This deck closes the battery bay of a round indoor robot, 60 a year, and from the robot's axis (nose toward -y, mm) it rests on 16 mm posts with M6 threads at (±100, -92), (±100, 80) and (±165, 140). It also holds the tops of four 12 mm wheel-guide shafts, M6, at (±131, ±36); a spring round each shaft pushes up on the deck through a 26 mm cap, with 50 N at rest and 72 at full travel. A 70 mm lidar passes through at (0, -172), its bracket fixed on a 102 x 30 pattern; light screens fix at (±103.6, -107.7) and (±206.5, -45.9), cable ducts at (±104, ±40). Leads need tie points, and cables and air must rise at the rear and beside the 170 mm wide battery. The surrounding shell is 247 mm from the axis inside, but only 238 at the nose.

Everything on this deck is a hole or an outline, so it is one laser-cut plate of 3 mm 6061 aluminium, tapped in a jig and painted. The springs look like the main load but hardly bend it. Each pushes up round a shaft that is bolted through the same spot, so the shaft takes the force as tension.

The disc has a radius of 243 mm. At the nose it is trimmed to 237, which leaves about 1 mm to the shell.

Seven openings pass cables and air: one at the rear, two beside the battery's rear half, and four smaller ones nearer the wheels and the front. All have 10 mm corners, so that a rubber edge channel can follow them. The lidar gets a 73 mm hole. Posts and shafts get 6.6 mm holes. Brackets, screens, ducts and cable ties screw into seventeen M3 threads, six turns deep in this sheet.

The part in OpenSCAD (millimetres):

```openscad
// Middle deck.

$fn = 96;

WALL = 3;
BASE_R = 250;
LIP_DEPTH = 10;
MIDDLE_T = 3;
DECK_R = 243;
POST_XY = [for (s = [1, -1], p = [[100, -92], [100, 80], [165, 140]]) [s * p.x, p.y]];
SLIDER_X = 131;
ROD_Y = 36;
LIDAR_Y = -172;
LIDAR_D = 70;
LIDAR_EARS = [102, 30];
SCREEN_Y = -131;
SCREEN_L = 172;
SCREEN_ANGLE = 31;
SCREEN_HOLES = [[11, -60], [11, 60]];
DECK_WAYS = [[0, 213, 150, 28], [135, 73, 24, 34], [-135, 73, 24, 34], [-127, -69, 28, 22], [127, -69, 28, 22]];  // cable and air ways
BAY_WAYS = [[122, 146, 36, 92], [-122, 146, 36, 92]];  // in the middle deck, on both sides of the battery
WAY_CORNER = 10;
DUCT_X = 104;
DUCT_SCREWS = [-40, 40];
TIE_REACH = 6;
BUNDLE_D = 11;
BUNDLE_WAY = [[121, -95], [121, -135], [88, -195]];  // drive and charging leads, from the left duct to the nose
BUS_D = 3;
BUS_WAY = [[-115, -100], [-80, -180]];  // the wheel driver's CAN lead, from the right duct
CROSS_Y = 128;
CROSS_TIES = [-45, 45];
CLEAR_6 = 6.6;
SIDES = [1, -1];

function corners(w, h, at = [0, 0]) = [for (i = SIDES, j = SIDES) at + [i * w / 2, j * h / 2]];

// The middle of what a cable tie holds, from its screw; the cables run along y.
function tie_loop(d) = d / 2 + TIE_REACH;

module drill(d, places) {
    for (p = places) translate(p) circle(d = d);
}

module rounded(w, h, radius) {
    offset(r = radius) square([w - 2 * radius, h - 2 * radius], center = true);
}

module deck_ways(ways) {
    for (way = ways)
        translate([way[0], way[1]]) rounded(way[2], way[3], WAY_CORNER);
    drill(CLEAR_6, POST_XY);
}

module screen_holes() {
    for (s = SIDES)
        translate([s * (SCREEN_L / 2 + 1), SCREEN_Y + 0.5])
            rotate(s * SCREEN_ANGLE)
                translate([s * SCREEN_L / 2, 0])
                    rotate(90)
                        drill(3, SCREEN_HOLES);
}

// A tie under the middle deck in the middle of each leg of `way`.
module hung_ties(way, d) {
    for (i = [0 : len(way) - 2]) {
        a = way[i];
        b = way[i + 1];
        translate((a + b) / 2)
            rotate(atan2(a.x - b.x, b.y - a.y))
                drill(3, [[-tie_loop(d), 0]]);
    }
}

module outline() {
    intersection() {
        circle(DECK_R, $fn = 480);
        translate([0, LIP_DEPTH]) circle(BASE_R - WALL, $fn = 480);
    }
}

module middle_deck() {
    linear_extrude(MIDDLE_T)
        difference() {
            outline();
            deck_ways(concat(DECK_WAYS, BAY_WAYS));
            drill(CLEAR_6, corners(2 * SLIDER_X, 2 * ROD_Y));
            drill(LIDAR_D + 3, [[0, LIDAR_Y]]);
            drill(3, corners(LIDAR_EARS.x, LIDAR_EARS.y, [0, LIDAR_Y]));
            screen_holes();
            drill(3, [for (s = SIDES, y = DUCT_SCREWS) [s * DUCT_X, y]]);
            hung_ties(BUNDLE_WAY, BUNDLE_D);
            hung_ties(BUS_WAY, BUS_D);
            drill(3, [for (x = CROSS_TIES) [x, CROSS_Y - tie_loop(BUNDLE_D)]]);
        }
}

middle_deck();
```
